In an underwater vehicle's tail, this gear turns a pair of steering fins by ±20°, with hard stops at ±23°, and 50 are needed a year. From the fin axis, it fits over a 10.95 mm shaft end, lies flat on a steel yoke with two M3 threads 11 mm to either side, and meshes with a brass pinion of module 1, 24 teeth and 20° pressure angle, 48 mm away and 20° to one side of straight ahead. It passes 3 N m at peak in damp air close to the shaft seals, and up to 9.5 mm ahead of the axis the housing leaves only 25 mm to either side, at any angle of swing.

Centres of 48 mm with a 24-tooth pinion call for the pitch of a 72-tooth wheel, at 36 mm radius. That gives 3:1. The fins move only 23° each way, so a full wheel would be wasted and would hit the housing. I keep 55° of rim, centred on the pinion's direction, which leaves 4.5° beyond each stop for the teeth in contact.

At 3 N m the tooth force is 3 / 0.036 = 83 N. On a 5 mm face that bends a tooth to about 40 MPa, which 316 carries easily. Stainless also stands the damp, and it runs well against brass.

The blank is laser-cut from plate, its bore reamed to 11 mm, and the teeth hobbed from that bore so they run true to the shaft. A 16 mm wide hub carries two countersunk holes, so the M3 screws end flush. At peak torque they take about 136 N each. The flank on the pinion's side is drawn in to a narrow waist next to the hub, which keeps it off the housing at full swing.

The part in build123d (millimetres):

```python
"""Sector gear."""

import math
from collections import namedtuple
from build123d import *

FIN_TENON_D = 11
MODULE = 1
SECTOR_TEETH = 72
SECTOR_HALF_ANGLE = 27.5
SECTOR_HUB_R, SECTOR_WAIST = 8, (9, 14)  # its flank is drawn in to clear the housing
SECTOR_THICK = 5
SECTOR_SCREW_X = 11
BACKLASH = 0.08
SERVO_ANGLE = 20
UP = (0, 0, 1)
DOWN = (0, 0, -1)


def half_section(points, plane=Plane.XY):
    """A face to revolve, through (radius, length) points; a third number is the radius of the arc that ends there."""
    with BuildSketch(plane) as sketch:
        with BuildLine():
            for a, b in zip(points, points[1:] + points[:1]):
                RadiusArc(a[:2], b[:2], b[2]) if len(b) == 3 else Line(a[:2], b)
        make_face()
    return sketch.sketch


Bore = namedtuple("Bore", "at along d depth tap thread pitch sink ream flat", defaults=(0, 0, 0, 0, False, False))


def drill(bores):
    """Cuts drilled, countersunk and tapped holes in the piece being built."""
    for b in bores:
        r = b.d / 2
        if b.tap:
            mouth = [(b.tap / 2, 0), (b.tap / 2, b.thread), (r, b.thread)]
        else:
            mouth = [(b.sink / 2, 0), (r, b.sink / 2 - r)] if b.sink else [(r, 0)]
        tip = 0 if b.flat else r / math.tan(math.radians(59))
        plane = Plane(b.at, z_dir=b.along)
        outline = half_section([(0, 0), *mouth, (r, b.depth), (0, b.depth + tip)], Plane(b.at, plane.x_dir, -plane.y_dir))
        revolve(outline, Axis(b.at, b.along), mode=Mode.SUBTRACT)


def tooth_gaps(teeth, angles):
    """The gaps of a 20 degree involute gear, at those angles from X."""
    pitch_r, pressure = MODULE * teeth / 2, math.radians(20)
    base, root, tip = pitch_r * math.cos(pressure), pitch_r - 1.25 * MODULE, pitch_r + 1.1 * MODULE

    def flank(r, side):
        roll = math.acos(min(base / r, 1))
        a = (math.pi * MODULE / 2 + BACKLASH) / (2 * pitch_r) + math.tan(roll) - roll - math.tan(pressure) + pressure
        return r * math.cos(a), side * r * math.sin(a)
    start = max(base, root)
    with BuildSketch() as gap:
        with BuildLine():
            for side in (1, -1):
                Spline(*[flank(start + (tip - start) * k / 4, side) for k in range(5)])
                if root < base:
                    Line(flank(root, side), flank(base, side))
            Line(flank(root, 1), flank(root, -1))
            Line(flank(tip, 1), flank(tip, -1))
        make_face()
    return [gap.face().rotate(Axis.Z, a) for a in angles]


SECTOR_HOLES = [Bore((0, 0, SECTOR_THICK), DOWN, FIN_TENON_D, 7, sink=FIN_TENON_D + 0.8, ream=True),
                *[Bore((x, 0, SECTOR_THICK), DOWN, 3.4, 6, sink=6.7) for x in (-SECTOR_SCREW_X, SECTOR_SCREW_X)]]


def sector_blank():
    middle = 90 - SERVO_ANGLE
    with BuildSketch() as sketch:
        with BuildLine():
            rim = CenterArc((0, 0), MODULE * (SECTOR_TEETH / 2 + 1), middle - SECTOR_HALF_ANGLE, 2 * SECTOR_HALF_ANGLE)
            Polyline(rim @ 1, (-SECTOR_WAIST[0], 0), (SECTOR_WAIST[0], 0), SECTOR_WAIST, rim @ 0)
        make_face()
        SlotCenterToCenter(2 * SECTOR_SCREW_X, 2 * SECTOR_HUB_R)
        fillet([v for v in sketch.vertices() if 0 < v.Y < SECTOR_WAIST[1] + 1 and abs(v.X) < SECTOR_SCREW_X - 1], 1.5)
    return sketch.sketch


step = 360 / SECTOR_TEETH
gaps = [90 - SERVO_ANGLE - SECTOR_HALF_ANGLE + k * step for k in range(round(2 * SECTOR_HALF_ANGLE / step) + 1)]
with BuildPart() as piece:
    extrude(sector_blank(), SECTOR_THICK, UP)
    extrude(tooth_gaps(SECTOR_TEETH, gaps), SECTOR_THICK, UP, mode=Mode.SUBTRACT)
    drill(SECTOR_HOLES)

result = piece.part
```
